- Carries the servo that tilts a 160 g laser scanner on a rover's nose. A second upright on the other side holds the far end of the tilt axis, so the two ends must line up.
- Datum: front axle's middle, x aft, y right, z up.
- Foot: lies on the nose block's side face at y 40. M4 threads at x −53, z −6 and 8; 3 mm dowels at x −48.5, z −10.5 and 11.5.
- Tilt axis: along y, at x −33, z 129.
- Servo: case 40.4 x 20 mm, its shaft 10.1 mm from the case's middle; ears with holes on 49.5 x 10 mm, bearing on the upright's outer side.
- The scanner's cradle turns inside y 32.
- Servo torque: 2 N m peak.
- Outdoors, dust; two a year.

The servo and the foot both sit on faces square to the tilt axis, so this is a flat piece: 6 mm 6061 plate, milled in one set-up and anodised black. No bend can put the axis out.

The two dowels set the position, and the screws only clamp. At 2 N m the dowels, 22 mm apart, take 2 / 0.022 = 91 N each.

A 40 mm eye round the tilt axis gives metal for the upper ear screws. The case passes through a window of 41 x 20.6 mm, 0.3 mm clear all round. I lean the servo by 15 degrees so that its long case lies down the sloping neck, where the lower ear screws find metal too. The ears' M3 threads are cut straight into the plate. That leaves 8 mm between the plate's inner face and the cradle.

CAD program (build123d, mm):

```python
"""Right upright, drawn flat: x and y are the body's x and z, from the brief's datum; z = 0 is the outer face, at the body's y 46, and z points inward."""

from build123d import *

TILT_X, TILT_Z = -33, 129
PITCH = {2.5: 0.45, 3: 0.5, 4: 0.7, 5: 0.8, 6: 1, 8: 1.25}
CLEAR = {2.5: 2.9, 3: 3.4, 4: 4.5, 5: 5.5, 8: 9}
TUB_FRONT = -60
NOSE_HALF = 40
NOSE_LOW = -14
UPRIGHT_T = 6
UPRIGHT_BOLTS = [(-53, -6), (-53, 8)]
UPRIGHT_DOWELS = [(-48.5, -10.5), (-48.5, 11.5)]
UPRIGHT_DOWEL_D = 3
UPRIGHT_DOWEL_HOLE = UPRIGHT_DOWEL_D + 0.02
UPRIGHT = [(TUB_FRONT, NOSE_LOW, 2), (-45, NOSE_LOW, 2), (-45, 78, 15), (-27, 93, 12), (-18.5, TILT_Z, 0), (-45.5, TILT_Z + 7, 0), (-57, 112, 40), (TUB_FRONT, 80, 60)]
SERVO_EYE_D = 40
SERVO_LEAN = 15
SERVO, SERVO_AX, SERVO_HOLES, SERVO_EAR_T = (40.4, 20), 10.1, (49.5, 10), 2.5  # standard servo case
DOWN = (Align.CENTER, Align.CENTER, Align.MAX)
X, Y, Z = Vector(1, 0, 0), Vector(0, 1, 0), Vector(0, 0, 1)
SIDES = (-1, 1)


def at(point, out, across=None):
    """A place whose z points out of the face that a hole or screw enters."""
    return Plane(point, x_dir=across, z_dir=out).location


def bore(places, d, depth):
    with Locations(*places):
        Cylinder(d / 2, depth, align=DOWN, mode=Mode.SUBTRACT)


def tapped(places, d, depth, blind=True):
    bore(places, d, depth)
    if blind:
        bore(places, round(d - PITCH[d], 2), depth + 3 * PITCH[d])


def rounded(corners):
    """An outline through (x, y, corner radius)."""
    area = sum(a[0] * b[1] - a[1] * b[0] for a, b in zip(corners, corners[1:] + corners[:1]))
    with BuildSketch() as outline:
        Polygon(*[c[:2] for c in (corners if area > 0 else corners[::-1])], align=None)
        for x, y, r in corners:
            if r:
                fillet(outline.vertices().sort_by_distance((x, y, 0))[0], r)
    return outline.sketch


def side_plane(y):
    """Sketch x and y are the body's x and z; it faces -y."""
    return Plane((0, y, 0), x_dir=X, z_dir=-Y)


SERVO_SEAT = Pos(TILT_X, NOSE_HALF + UPRIGHT_T + SERVO_EAR_T, TILT_Z) * Rot(0, SERVO_LEAN, 0) * at((0, 0, 0), -Y, Z)
SERVO_EARS = [SERVO_SEAT * at((SERVO_AX - SERVO[0] / 2 + s * SERVO_HOLES[0] / 2, t * SERVO_HOLES[1] / 2, 0), -Z) for s in SIDES for t in SIDES]


def upright_outline(eye_d):
    """Sketch x and y are the body's x and z."""
    with BuildSketch() as outline:
        add(rounded(UPRIGHT))
        with Locations((TILT_X, TILT_Z)):
            Circle(eye_d / 2)
        with Locations(*UPRIGHT_BOLTS):
            Circle(CLEAR[4] / 2, mode=Mode.SUBTRACT)
        with Locations(*UPRIGHT_DOWELS):
            Circle(UPRIGHT_DOWEL_HOLE / 2, mode=Mode.SUBTRACT)
    return outline.sketch


local = side_plane(NOSE_HALF + UPRIGHT_T).location.inverse()
with BuildPart() as upright:
    extrude(upright_outline(SERVO_EYE_D), UPRIGHT_T, dir=Z)
    with BuildSketch(Plane(local * SERVO_SEAT)):
        with Locations((SERVO_AX - SERVO[0] / 2, 0)):
            RectangleRounded(SERVO[0] + 0.6, SERVO[1] + 0.6, 1.6)  # window of a standard servo
    extrude(amount=SERVO_EAR_T + UPRIGHT_T, mode=Mode.SUBTRACT)
    tapped([local * ear for ear in SERVO_EARS], 3, SERVO_EAR_T + UPRIGHT_T, blind=False)

result = upright.part
```
